A glass lifter hangs from an upright arm, and its frame tilts on a hinge at the arm's foot. Two of these plates join arm and hinge. Datum: the hinge axis; x toward the operator, y up.

- Welded to the side of a 60 mm square tube, axis at x = 69 mm, foot at y = 48 mm.
- Hinge pin of 20 mm at the datum; latch axle of 16 mm at (69, 73).
- The frame carries a 14 mm stop pin, 36 mm from the hinge. Stop it at 58° and at 148° from x, and leave it free between.
- The latch's 16 mm cross bar passes through at y = 176 mm. It moves from x = 59 to 80.6 mm and must stop there.
- Load on each plate: 3.4 kN down and 4.3 kN sideways at the hinge, 4.3 kN back at the latch axle.
- Nothing in front of the tube's face, x = 99 mm.
- The frame's centre plate tilts with it, its face 44 mm from the hinge: behind the hinge with the stop pin at 58°, below it at 148°. Keep clear of it all the way.
- Outdoor use; 240 a year.

One flat profile can hold both pivots and both tilt stops, so I laser-cut it from 8 mm S355. The hinge pull is 5.5 kN; on 20 x 8 mm that is 34 MPa. The plate is stressed most at the tube's foot, where it is 58 mm wide and bends under 3.4 kN x 67 mm + 4.3 kN x 48 mm = 434 N m. With the downward pull that makes about 105 MPa, under a third of the steel's 355 MPa.

The eye has a 40 mm radius, 4 mm clear of the frame's centre plate. A right-angled notch is cut into it, with its two edges set 7 mm off the hinge, half the stop pin's diameter. The pin therefore lands flat on one edge at 58° and on the other at 148°. Inside the notch the steel keeps a 28 mm radius, 1 mm clear of the passing pin.

Above, the plate is 54 mm wide, 3 mm inside the tube's edges on each side, and runs up to y = 194 mm. A 19 mm slot lets the latch's bar travel, and its front end is the latch's stop. Both pivot holes are reamed in line after welding, since the heat would pull them out of line.

The part in CadQuery (millimetres):

```python
"""Side plate. The hinge axis is at (106, 34) here: take that off for the brief's x and y.

The notch round the pivot runs on the stop pin, and ends the tilt with the pin at 58 and at 148 degrees.
The pivot holes are drawn at their reamed size.
"""

from math import asin, cos, hypot, radians, sin, sqrt, tan
import cadquery as cq

ARM = 60
ARM_DEPTH = 175
TILT = (106, 34)
TILT_D = 20
PLATE = 8
SIDE_TOP, SIDE_INSET, SIDE_R, NOTCH_R = 228, 3, 40, 28
STOP_ANGLE = 58
STOP_D = 14
LATCH = (ARM_DEPTH, 107)
LATCH_D = 16
LATCH_OPEN = 12
GRIP = (165, 210)
SPACER_D = 16
SLOT_W = 19
GRIP_ARM = hypot(GRIP[0] - LATCH[0], GRIP[1] - LATCH[1])
GRIP_OPEN = LATCH[0] + GRIP_ARM * sin(asin((GRIP[0] - LATCH[0]) / GRIP_ARM) + radians(LATCH_OPEN))
SLOT = (GRIP[0], GRIP_OPEN - (SLOT_W - SPACER_D) / 2)


def polar(r, angle):
    return r * cos(radians(angle)), r * sin(radians(angle))


def off(start, r, angle):
    dx, dy = polar(r, angle)
    return start[0] + dx, start[1] + dy


def stop_end(r, angle):
    """Where the stop face that runs out at angle from the corner meets radius r round the pivot."""
    return off(corner, STOP_D / 2 + sqrt(r**2 - (STOP_D / 2) ** 2), angle)


(x, y), corner = TILT, off(off(TILT, STOP_D / 2, STOP_ANGLE - 90), STOP_D / 2, STOP_ANGLE + 180)
back, front = ARM_DEPTH - ARM / 2 + SIDE_INSET, ARM_DEPTH + ARM / 2 - SIDE_INSET
rise = (back - corner[0]) * tan(radians(STOP_ANGLE))
upper = [(back, corner[1] + rise, 20), (back, SIDE_TOP, 5), (front, SIDE_TOP, 5), (front, y - SIDE_R, 22)]

plate = (
    cq.Workplane("XY")
    .moveTo(*stop_end(NOTCH_R, STOP_ANGLE))
    .lineTo(*upper[0][:2])
    .lineTo(*upper[1][:2])
    .lineTo(*upper[2][:2])
    .lineTo(*upper[3][:2])
    .lineTo(x, y - SIDE_R)
    .threePointArc(off(TILT, SIDE_R, 215), stop_end(SIDE_R, STOP_ANGLE + 90))
    .lineTo(*stop_end(NOTCH_R, STOP_ANGLE + 90))
    .threePointArc(off(TILT, NOTCH_R, STOP_ANGLE + 45), stop_end(NOTCH_R, STOP_ANGLE))
    .close()
    .extrude(PLATE)
)
for cx, cy, r in upper:
    plate = plate.edges("|Z").edges(cq.selectors.NearestToPointSelector((cx, cy, PLATE / 2))).fillet(r)

top = cq.Workplane("XY", origin=(0, 0, PLATE))
grip_slot = (
    cq.Workplane("XY")
    .center(sum(SLOT) / 2, GRIP[1])
    .slot2D(SLOT[1] - SLOT[0] + SLOT_W, SLOT_W)
    .extrude(PLATE)
)
plate = (
    plate.cut(grip_slot)
    .cut(top.pushPoints([TILT]).circle(TILT_D / 2).extrude(-PLATE))
    .cut(top.pushPoints([LATCH]).circle(LATCH_D / 2).extrude(-PLATE))
)

result = plate
```
